- A camera on each side of a robot has its case's outer flank exposed. This part takes side knocks before the flank does.
- The case is an aluminium tube, 45 mm square and 88 mm long, with a 2 mm wall. The flat part of its flank is 41 mm high.
- Position: 45 mm ahead of the case's rear edge, at mid-height.
- The camera pans 170° either way about an upright axis, 146 mm from the robot's centreline and 13 mm ahead of the case's rear edge.
- It also tilts, from 90° down to 60° up, about a level axis that crosses the upright one 59.5 mm below the case's mid-height.
- With the camera facing ahead, the flank stands 190.5 mm from the robot's centreline, and the tracks reach 210 mm. This part must stay inside them.
- The case must keep out rain, so nothing may come through the wall.
- Weather: rain, sun, -10 to +40 °C.
- 80 a year.

Nothing may pass through the wall, so the cap is bonded on. A 34 mm foot gives about 850 mm² of adhesive, spreads a knock over the thin wall, and still fits the 41 mm flat.

On the foot, 3 mm thick, stands a solid stud that narrows from 22 to 20 mm. The whole cap is 8 mm high. With the camera facing ahead, it ends 198.5 mm from the centreline, so it meets a wall before the case does but stays 11.5 mm inside the tracks. With the camera panned outward it does not stay inside: its foot swings out to 214 mm while the camera is level, 4 mm past the tracks, and to 243 mm when it is tilted down as well, 33 mm past them. The case's own front corner reaches 233 mm level and about 265 mm tilted down, and meets a wall first, which no cap on the flank can prevent, so the camera must face ahead whenever the robot passes close to a wall.

Being round, it is turned from 6061 bar in one setting and parted off. It is aluminium like the case, so the two expand alike and the bond is not strained by heat.

The model, in build123d:

```python
"""Camera cap, about its own axis: the bonded face lies at z = 0, and z points out from the case's flank."""

from build123d import *

LEAD_IN = 0.5


def turned(*rows, edge=LEAD_IN, at=Location(), mode=Mode.ADD):
    """Revolves (diameter, z) corners, given anticlockwise; square outside corners get a chamfer."""
    points, corners = [Vector(d / 2, 0, z) for d, z in rows], []
    for before, here, after in zip(points[-1:] + points, points, points[1:] + points[:1]):
        come, go = here - before, after - here
        square = come.normalized().cross(go.normalized()).Y < -0.999
        if edge and square and here.X > 0 and min(come.length, go.length) > 2.8 * edge:
            corners += [here - come.normalized() * edge, here + go.normalized() * edge]
        else:
            corners.append(here)
    revolve(at * Face(Wire.make_polygon(corners)), Axis.Z.located(at), mode=mode)


with BuildPart() as cap:
    turned((0, 0), (34, 0), (34, 3), (22, 3), (20, 8), (0, 8))

result = cap.part
```
